This is the thumb piece of a shaver's on-off switch, needed 300,000 times a year; it moves 4.5 mm toward the head with about 5 N and must take 30 N while locked. Heights are from the floor of its well and distances run toward the base from the lock button's axis when off: the well is an oval of 9.8 x 36.4 mm, 2 mm deep, centred at 3.1 mm, and its 1.2 mm floor has a 3.2 mm wide slot along the middle. A 7 x 2.4 mm oval lock button with a 4.6 mm round root (up to 1.1 mm high) passes through the piece, stands 4.2 mm high and is pressed down 1.1 mm, while a contact carrier under the floor must move with the piece, having 2.2 mm holes at 5.7 and 13.7 mm, post tops at -1.4 mm and a contact strip whose underside is at -4.95 mm.

The thumb piece and its link to the contacts are one ABS moulding. It is 9.5 x 31.8 mm, so the well guides it with 0.15 mm at each side and its ends stop the travel.

Two legs go through the slot. Their 2.9 mm shoulders end 0.2 mm below the floor, on the carrier's posts. The 2 mm tips pass through carrier and contact and are heat-staked to 3.4 mm heads. The stakes so clamp the carrier and leave the floor free to slide. The gate is on a leg's tip, where the stake hides it.

V-grooves at 0.7 mm pitch give grip. Ridges, 0.8 mm high, stand before and behind the button; it is 1 mm above them when off and just below when pressed.

The underside is cored to leave a 1.2 mm top, except round the button, where full depth guides it.

CAD program (FreeCAD, mm):

```python
"""Slider."""

import math

import FreeCAD as App
import Part
from FreeCAD import Vector

GAP = 0.2
RIB = 1.2
STAKE_H = 0.5
THICK = 24
TOP = THICK / 2
DECK_TOP = TOP - 2
DECK = TOP - 2 - RIB
WELL_Y = 26.9
BUTTON_Y = 23.8
TRAVEL = 4.5
SLIDER_L, SLIDER_W, SLIDER_H, GUARD_L, GUARD_H, GRIP_PITCH = 31.8, 9.5, 2.4, 5.2, 0.8, 0.7
BUTTON_W = 7
BUTTON_T = 2.4
BUTTON_H = 5.4
LOCK = 1.1
LUG_H = 1
CUP_D = 4.6
LEGS, LEG_D, SHOULDER_D, CARRIER_T = (5.7, 13.7), 2, 2.9, 1.4
CARRIER_Z = DECK - LUG_H - LOCK - CARRIER_T
FINGER_T = 0.25


def post(x, y, d, z0, z1):
    return Part.makeCylinder(d / 2, abs(z1 - z0), Vector(x, y, min(z0, z1)))


def stud(x, y, d, head, z0, z1, staked):
    """A stud down to z1 with its heat-staked head, or as moulded with the same volume."""
    if staked:
        return post(x, y, d, z0, z1).fuse(post(x, y, head, z1, z1 - STAKE_H))
    return post(x, y, d, z0, z1 - STAKE_H * (head / d) ** 2)


def slot(y, length, width, height, angle=0):
    """A round-ended bar standing on z = 0, its length along x before it is turned."""
    s, r = (length - width) / 2, width / 2
    outline = [
        Part.LineSegment(Vector(-s, -r, 0), Vector(s, -r, 0)),
        Part.Arc(Vector(s, -r, 0), Vector(s + r, 0, 0), Vector(s, r, 0)),
        Part.LineSegment(Vector(s, r, 0), Vector(-s, r, 0)),
        Part.Arc(Vector(-s, r, 0), Vector(-s - r, 0, 0), Vector(-s, -r, 0)),
    ]
    face = Part.Face(Part.Wire([curve.toShape() for curve in outline]))
    bar = face.extrude(Vector(0, 0, height))
    bar.Placement = App.Placement(Vector(0, y, 0), App.Rotation(Vector(0, 0, 1), angle))
    return bar


def groove(y):
    """A square bar across the slider, on edge, centred on its top face."""
    r = 0.3 * math.sqrt(2) / 2
    corners = [(r, 0), (0, r), (-r, 0), (0, -r), (r, 0)]
    outline = Part.makePolygon([Vector(-SLIDER_W, y + dy, SLIDER_H + dz) for dy, dz in corners])
    return Part.Face(outline).extrude(Vector(2 * SLIDER_W, 0, 0))


staked = True

y, count = WELL_Y + TRAVEL / 2 - BUTTON_Y, int(SLIDER_L / 2 / GRIP_PITCH)
grooves = [y + k * GRIP_PITCH for k in range(-count, count + 1)]

grip = [groove(place) for place in grooves if abs(place) > GUARD_L / 2 + 0.4]

# The wedge narrows along y, so it is stood up to narrow along z
inset = GUARD_H * math.tan(math.radians(10))
guard = Part.makeWedge(
    -SLIDER_W / 2, 0, -GUARD_L / 2, -GUARD_L / 2 + inset, -SLIDER_W / 2 + inset,
    SLIDER_W / 2, GUARD_H, GUARD_L / 2, GUARD_L / 2 - inset, SLIDER_W / 2 - inset,
)
guard.rotate(Vector(0, 0, 0), Vector(1, 0, 0), 90)
guard.translate(Vector(0, 0, SLIDER_H))

guard_slot = Part.makeBox(
    2 * SLIDER_W,
    BUTTON_T + 2 * GAP,
    BUTTON_H - SLIDER_H - 0.3,
    Vector(-SLIDER_W, -BUTTON_T / 2 - GAP, SLIDER_H + 0.3),
)
body = slot(y, SLIDER_L, SLIDER_W, SLIDER_H, 90).cut(grip).fuse(guard).cut(guard_slot)

# Cored out but for the button's guide; the legs' shoulders keep the stakes from clamping the deck
core = slot(y, SLIDER_L - 2, SLIDER_W - 2, RIB, 90)
guide = Part.makeBox(
    SLIDER_W - 1, CUP_D + 2, RIB, Vector(-(SLIDER_W - 1) / 2, -(CUP_D + 2) / 2, 0)
)
button = slot(0, BUTTON_W + GAP, BUTTON_T + GAP, BUTTON_H)
body = body.cut(core).fuse(guide).cut(post(0, 0, CUP_D + GAP, 0, RIB)).cut(button)
for leg in LEGS:
    body = body.fuse(post(0, leg, SHOULDER_D, RIB, DECK - GAP - DECK_TOP))
    body = body.fuse(stud(0, leg, LEG_D, 3.4, RIB, CARRIER_Z - FINGER_T - DECK_TOP, staked))

result = body.removeSplitter()
Part.show(result)
```
